This is the fixed half of a folding hinge on a spraying drone's rear side arms; 6,000 are made a year. With x = 0 at the hinge's butting face on the arm's axis, the fuselage grips it between two plates 50 mm apart from x = -136. Two 13 mm dowels cross it at x = -120 and -55, 12 mm to one side. The arm's knuckle has a 49.5 mm face and a 21.5 mm thick lug on a 6 mm pin, 32 mm long and parallel to the dowels, at x = 0 and 15 mm to the same side. It folds 100°: its own stop face slopes back 50° from the pin, and pockets beside its lug leave 6.75 mm round the pin's axis for the root's lugs. A sleeve with an M52 x 2 inside thread from x = -20.5 to 0 locks it, sealed by a 49 x 2 mm O-ring in a 52.6 mm bore; the sleeve ends at x = -27. A rotor lifts with 225 N at x = 632. Two power leads, a signal pair and an 8 mm hose pass inside.

Square outside for the plates, round at the hinge and hollow for the leads: this shape suits die-cast A380, with thread, O-ring groove, the gap between the lugs, pin hole and dowel holes machined.

The square bar is 50 mm high and fills the gap between the plates. Its wall is 1.8 mm at the open end, but 1.5 mm where the sides' outer draft thins it near the corners, and thickens toward the hinge, because the core needs draft. The dowel holes are 13.4 mm, which leaves 0.2 mm all round for epoxy.

The M52 x 2 thread runs from x = -21 to -3, with the O-ring's groove behind it. At that groove the root carries all of 225 N x 654 mm = 147 N m, about 26 MPa. Two lugs, 22 mm apart, straddle the knuckle's lug with 0.25 mm play on each side. The pin turns in a 6.05 mm hole. A D-shaped opening beside the lugs lets the leads past the pin.

The part in build123d (millimetres):

```python
"""Rear root."""

import math
from build123d import *

TUBE_D = 40
REACH = {"front": 565, "rear": 632, "end": 491}  # hinge to rotor
ROOT_END = {"front": 768, "rear": 768, "end": 599}  # rotor to the root's inner end
ROOT_BOLTS = {"front": (752, 687), "rear": (752, 687), "end": (582, 539)}
ROOT_SIDE, ROOT_WALL, ROOT_BOLT_Y, ROOT_SHOULDER = 50, 1.8, 12, 28
HEAD_D = 49.5
RIVET_D = 3.2
LOCK_D = 52
LOCK_FROM = -21
LOCK_TO = -3
LOCK_RING = (49, 2)
RING_GROOVE = 2.8
PIVOT_Y = 15
LUG_R = 6.5
LUG_HALF = 11
LUG_PLAY = 0.25
HINGE_WEB = 11
PASSAGE_D = 44
PIN_D = 6
FOLD = 100
PIN_FREE = PIN_D + 0.05
ANTENNA_X = -70
ANTENNA_SCREW_Y = 16
ROOT_VENT_X = -50
DOWEL_SEAT = 13.4
CUT = Mode.SUBTRACT
SIDES = (1, -1)


def tan(a):
    return math.tan(math.radians(a))


def outline(points, r=0):
    """A polygon; a third number on a point is that corner's radius."""
    face = Face(Wire.make_polygon([(p[0], p[1], 0) for p in points]))
    if face.normal_at().Z < 0:
        return outline(points[::-1], r)
    for p in points:
        if radius := (p[2] if len(p) > 2 else r):
            face = face.fillet_2d(radius, [face.vertices().sort_by_distance((p[0], p[1], 0))[0]])
    return face


def oblong(x0, x1, y0, y1, r=0):
    return outline([(x0, y0), (x1, y0), (x1, y1), (x0, y1)], r)


def pad(sketch, start, end, plane=Plane.XY, draft=0, mode=Mode.ADD):
    """Extrudes a sketch along the plane's normal, from start to end."""
    face = plane.offset(start) * sketch
    extrude(face if end > start else -face, abs(end - start), taper=draft, mode=mode) if not draft else add(tapered(face, plane.z_dir * (end - start), draft), mode=mode)


def tapered(face, way, angle):
    solid = Solid.extrude(face, way)
    sides = [f for f in solid.faces() if abs(f.normal_at().dot(way.normalized())) < 0.5]
    return solid.draft(sides, Plane(face.center(), z_dir=way), angle)


def round_bar(a, b, d, d2=None):
    way = Vector(b) - Vector(a)
    on = Plane(a, z_dir=way)
    return Solid.make_cone(d / 2, d2 / 2, way.length, on) if d2 else Solid.make_cylinder(d / 2, way.length, on)


def bosses(points, z0, z1, d, d2=None, mode=Mode.ADD):
    add([round_bar((x, y, z0), (x, y, z1), d, d2) for x, y in points], mode=mode)


def bores(points, z0, z1, d, d2=None):
    bosses(points, z0, z1, d, d2, CUT)


def turned(profile, axis=Axis.Z, mode=Mode.ADD):
    """Revolves a profile of (diameter, place along the axis) about Z or X."""
    half = Plane.XZ * outline([(d / 2, h) for d, h in profile]) if axis == Axis.Z else outline([(h, d / 2) for d, h in profile])
    revolve(half, axis, mode=mode)


def point(frame, *p):
    return tuple(round(v, 3) for v in (frame * Pos(*p)).position)


def way(frame, *v):
    return tuple(round(c, 6) for c in (frame * Pos(*v)).position - frame.position)


def drilled(holes):
    add([round_bar(at, Vector(at) + Vector(along) * depth, d) for at, along, d, depth in holes], mode=CUT)


def hinge_end(s, lugs, gaps):
    """The butting end on the side s of the joint: a D-shaped cable way, the fold's stop face, and the lugs."""
    flat, web, out = PIVOT_Y - LUG_R - 0.5, s * HINGE_WEB, 30
    way_in = Solid.extrude(Plane.XY.offset(-out) * outline([(0, flat), (web, flat - 0.6), (web, -out), (0, -out)]), (0, 0, 2 * out))
    add(round_bar((0, 0, 0), (web, 0, 0), PASSAGE_D, TUBE_D - 3 if s > 0 else PASSAGE_D - 3) & way_in, mode=CUT)
    pad(outline([(0, PIVOT_Y), (s * 12 * tan(FOLD / 2), PIVOT_Y + 12), (0, PIVOT_Y + 12)]), -out, out, mode=CUT)
    for z0, z1 in lugs:
        add(round_bar((0, PIVOT_Y, z0), (0, PIVOT_Y, z1), 2 * LUG_R) & round_bar((-10, 0, 0), (10, 0, 0), HEAD_D - 0.3))
    for z0, z1 in gaps:
        bores([(0, PIVOT_Y)], z0, z1, 2 * (LUG_R + LUG_PLAY))
        pad(oblong(-4, 4, flat - 1, PIVOT_Y), max(z0, -18), min(z1, 18), mode=CUT)


def root_hollow(kind):
    """The two corners away from the dowels are rounded wider than the leads that slide in them"""
    start, h, step = REACH[kind] - ROOT_END[kind], ROOT_SIDE / 2 - ROOT_WALL, -ROOT_SHOULDER - 4
    core = tapered(Plane.YZ.offset(start) * outline([(h, -h, 3), (h, h, 3), (-h, h, 10), (-h, -h, 10)]), Vector(step - start, 0, 0), {"front": 0.7, "rear": 1, "end": 1.2}[kind])
    return core + round_bar((step, 0, 0), (-HINGE_WEB, 0, 0), PASSAGE_D - 2, PASSAGE_D - 3.4)


def root_holes(kind):
    """The dowels' holes. Those for an antenna and vents are only in the front kind; this rear root has none."""
    h, upright = ROOT_SIDE / 2, Rot(90 * (kind == "end"), 0, 0)
    holes = [(point(upright, REACH[kind] - x, ROOT_BOLT_Y, h), way(upright, 0, 0, -1), DOWEL_SEAT, ROOT_SIDE + 5) for x in ROOT_BOLTS[kind]]
    antenna = [((ANTENNA_X, y, s * h), (0, 0, -s), d, 8) for s in SIDES for y, d in ((0, 10), (ANTENNA_SCREW_Y, 3), (-ANTENNA_SCREW_Y, 3))]
    vents = [((ROOT_VENT_X, s * h, 0), (0, -s, 0), RIVET_D, 8) for s in SIDES]
    return holes + (antenna + vents) * (kind == "front")


def root_section():
    h = ROOT_SIDE / 2
    return outline([(h, 0), (h - 0.4, h, 4), (0.4 - h, h, 4), (-h, 0), (0.4 - h, -h, 4), (h - 0.4, -h, 4)])


kind = "rear"
holes = True

start, h, groove = REACH[kind] - ROOT_END[kind], ROOT_SIDE / 2, LOCK_FROM - RING_GROOVE
upright = Rot(90 * (kind == "end"), 0, 0)
with BuildPart() as piece:
    pad(root_section(), start, -ROOT_SHOULDER, Plane(upright * Plane.YZ.location))
    for s in SIDES:
        pad(outline([(-ROOT_SHOULDER, 0), (-ROOT_SHOULDER, s * 30), (-ROOT_SHOULDER - 0.7, s * 30)]), -30, 30, Plane(upright * Plane.XZ.location), mode=CUT)
    turned([(0, -ROOT_SHOULDER - 1), (LOCK_D - 0.2, -ROOT_SHOULDER - 1), (LOCK_D - 0.2, groove), (LOCK_RING[0], groove), (LOCK_RING[0], LOCK_FROM), (LOCK_D, LOCK_FROM),
            (LOCK_D, LOCK_TO - 1.25), (HEAD_D, LOCK_TO), (HEAD_D, 0), (0, 0)], Axis.X)
    add(root_hollow(kind), mode=CUT)
    hinge_end(-1, [(LUG_HALF, h), (-h, -LUG_HALF)], [(-LUG_HALF, LUG_HALF)])
    if holes:
        bores([(0, PIVOT_Y)], -h, h, PIN_FREE)
        drilled(root_holes(kind))

result = piece.part
```
